Two units hang through the roof of a hydraulic oil tank: a return filter and a breather, 160 mm apart, side by side. The roof is 3 mm sheet with a 76 mm hole for each. Both have the same flange, with rounded ends, 136 mm long, 96 mm wide and 8 mm thick, lying across the line between the two centres. Each flange has a gasket and two M8 x 16 screws, 112 mm apart.

The sheet is too thin for these threads and too soft for a gasket. Give the units a proper seat. The tank holds 0.3 bar and must not weep, also when the filter has been changed many times. A stowed bracket lies 129 mm ahead of the line through the centres. 60 a year.

M8 in 3 mm sheet would have little more than two turns of thread. I weld one 10 mm S235 plate on the roof and tap the four holes in it. The screws are 16 mm long and pass 8 mm of flange, so 8 mm, less the gasket's thickness, engage and none reaches the tank's sheet.

One plate for both units stays flatter under the welding heat than two small ones, and needs one outer seam instead of two. It measures 300 x 150 mm. The 136 mm flanges have 7 mm to spare at each end, so the gaskets lie on the plate all round. The corners have a 15 mm radius, which lets the weld run on without a stop.

The plate's two openings measure 84 mm, so a ledge of the roof, 4 mm wide, shows round each of its 76 mm holes. Outline and holes come off the laser together, and only the tapping follows.

The ledge is there for a second seam. The tapped holes go right through the plate, inside the outer seam, and with that seam alone air and oil can creep from the openings between plate and sheet and up the threads. Openings of 76 mm, flush with the roof's, leave no corner to weld in. So a 3 mm fillet weld runs round each opening, between the plate's edge and the ledge, where a torch reaches it from above. It stays 7 mm below the gasket, which still has 6 mm of plate under it where the 96 mm flange is narrowest.

CAD program (OpenSCAD, mm):

```openscad
// Tank pad, drawn where it lies on the machine: x = 0 is the machine's middle,
// y runs forward from the sprockets' axis, and z = 0 is the top of the tank's roof.

$fn = 96;

TANK_PAD = [60, 1230, 300, 150, 10];  // middle x, y; length, width, thickness
CORNER_R = 15;

FILTER_AT = [TANK_PAD[0] + 75, TANK_PAD[1]];
BREATHER_AT = [TANK_PAD[0] - 85, TANK_PAD[1]];
PAD_BOLTS = [for (at = [FILTER_AT, BREATHER_AT], v = [-56, 56]) at + [0, v]];

// Round holes, to be cut from a profile
module holes(points, diameter) {
    for (p = points)
        translate(p)
            circle(d = diameter);
}

linear_extrude(height = TANK_PAD[4])
    difference() {
        translate([TANK_PAD[0], TANK_PAD[1]])
            offset(r = CORNER_R)
                square([TANK_PAD[2] - 2 * CORNER_R, TANK_PAD[3] - 2 * CORNER_R], center = true);
        holes([FILTER_AT, BREATHER_AT], 84);  // the roof's holes are 76: a 3 mm fillet weld runs round on the ledge
        holes(PAD_BOLTS, 8);
    }
```
